Seal a motor controller's metal case, 120 × 58 mm with 6.5 mm corners, against the plastic floor it hangs under on a drone's arm. Four 2.9 mm screws clamp the joint at (±53.5, ±22.5) from its centre, and 1 mm is left between the faces. The leads come up through two windows in the 3 mm floor: one 22 × 30 mm with 4 mm corners at (-37, 0), one 34 × 10 mm with 3 mm corners at (23, 21), both measured at the floor's underside and narrowing upward at 2° a side. Through the first pass two 5 mm leads at (-41, ±7.5), one of 3.5 mm at (-32.5, 0) and one of 1.6 mm at (-32.5, -11.5). Through the second pass three of 4 mm, at x = 11.5, 23 and 34.5, y = 21.2. Rainwater and spray can lie on the floor above.

A ring round the rim would leave seven leads to seal one by one. I make the gasket a full sheet, so it is also the case's lid, and mould the lead seals onto it. Sheet stock could not give those, hence compression-moulded EPDM, which stands up to water and weather.

The sheet is 1.2 mm thick and is squeezed to 1 mm. Two blocks rise from it and fill the windows, each 0.4 mm oversize so that it presses on the edges. They are 5 mm high, so they stand 2 mm above the floor and water does not lie round the leads.

Each hole is 85% of its lead's diameter at the top and tapers slightly inward, so the rubber grips along its whole length. Four 3.4 mm holes pass the screws.

CAD program (FreeCAD, mm):

```python
"""Controller gasket. The case's lid. Its two glands fill the floor's windows and stand above it, so that no water lies on the leads; each hole is smaller than its lead."""

import math
import FreeCAD as App
import Part
from FreeCAD import Vector

THREAD_DRAFT = 0.55
M3_CLEAR = 3.4
GASKET, SQUEEZE = 1, 0.2  # flat rubber seals as fitted, and how much thicker they are made
ESC_L = 120
ESC_W = 58
ESC_SCREWS = [(x, y) for x in (-53.5, 53.5) for y in (-22.5, 22.5)]
ESC_GLANDS, GLAND_H, GLAND_GRIP = [((22, 30, 4), (-37, 0)), ((34, 10, 3), (23, 21))], 5, 0.85
ARM_LEADS = {"minus": (5, -9, (-2.6, -2.4)), "plus": (5, -3.7, (2.6, -2.4)), "atomizer": (4, 1, (-3.4, 2.2)), "signal": (3.5, 5, (3.4, 2)), "valve": (3, 8.5, (0, 4.2)), "latch": (2, 11.3, (0, 1.2))}
ESC_PORTS = {"minus": (-41, -7.5), "plus": (-41, 7.5), "signal": (-32.5, 0), "lamp": (-32.5, -11.5), "phases": [(x, 20) for x in (11.5, 23, 34.5)]}
PHASE_D = 4
LAMP_LEAD = 1.6


def tan(angle):
    return math.tan(math.radians(angle))


def oblong(w, h, r, z, at=(0, 0)):
    x0, x1 = at[0] - w / 2, at[0] + w / 2
    y0, y1 = at[1] - h / 2, at[1] + h / 2
    k = r * (1 - math.sqrt(0.5))  # from the sides to the middle of a corner's arc
    return Part.Wire([
        Part.LineSegment(Vector(x0 + r, y0, z), Vector(x1 - r, y0, z)).toShape(),
        Part.Arc(Vector(x1 - r, y0, z), Vector(x1 - k, y0 + k, z), Vector(x1, y0 + r, z)).toShape(),
        Part.LineSegment(Vector(x1, y0 + r, z), Vector(x1, y1 - r, z)).toShape(),
        Part.Arc(Vector(x1, y1 - r, z), Vector(x1 - k, y1 - k, z), Vector(x1 - r, y1, z)).toShape(),
        Part.LineSegment(Vector(x1 - r, y1, z), Vector(x0 + r, y1, z)).toShape(),
        Part.Arc(Vector(x0 + r, y1, z), Vector(x0 + k, y1 - k, z), Vector(x0, y1 - r, z)).toShape(),
        Part.LineSegment(Vector(x0, y1 - r, z), Vector(x0, y0 + r, z)).toShape(),
        Part.Arc(Vector(x0, y0 + r, z), Vector(x0 + k, y0 + k, z), Vector(x0 + r, y0, z)).toShape(),
    ])


def block(w, h, r, z0, z1, draft=0, at=(0, 0)):
    """Block w x h with corners r at z0, narrowing toward z1."""
    base = oblong(w, h, r, z0, at)
    if draft:
        less = abs(z1 - z0) * tan(draft)
        tip = oblong(w - 2 * less, h - 2 * less, max(r - less, 0.2), z1, at)
        return Part.makeLoft([base, tip], True, True)
    return Part.Face(base).extrude(Vector(0, 0, z1 - z0))


def post(d, z0, z1, draft=0, at=(0, 0)):
    """Round post of diameter d at z0, narrowing toward z1."""
    height = abs(z1 - z0)
    foot, along = Vector(at[0], at[1], z0), Vector(0, 0, z1 - z0)
    if draft:
        return Part.makeCone(d / 2, d / 2 - height * tan(draft), height, foot, along)
    return Part.makeCylinder(d / 2, height, foot, along)


leads = [(ARM_LEADS[name][0], [ESC_PORTS[name]]) for name in ("minus", "plus", "signal")] + [(LAMP_LEAD, [ESC_PORTS["lamp"]]), (PHASE_D, [(x, y + 1.2) for x, y in ESC_PORTS["phases"]])]

gasket = block(ESC_L, ESC_W, 6.5, -SQUEEZE, GASKET)
gasket = gasket.cut([post(M3_CLEAR, -SQUEEZE, GASKET, at=at) for at in ESC_SCREWS])
for (w, h, r), at in ESC_GLANDS:
    gasket = gasket.fuse(block(w + 2 * SQUEEZE, h + 2 * SQUEEZE, r + SQUEEZE, GASKET, GASKET + GLAND_H, 2, at))
for d, places in leads:
    gasket = gasket.cut([post(d * GLAND_GRIP, GASKET + GLAND_H, -SQUEEZE, THREAD_DRAFT, at) for at in places])

result = gasket
Part.show(result)
```
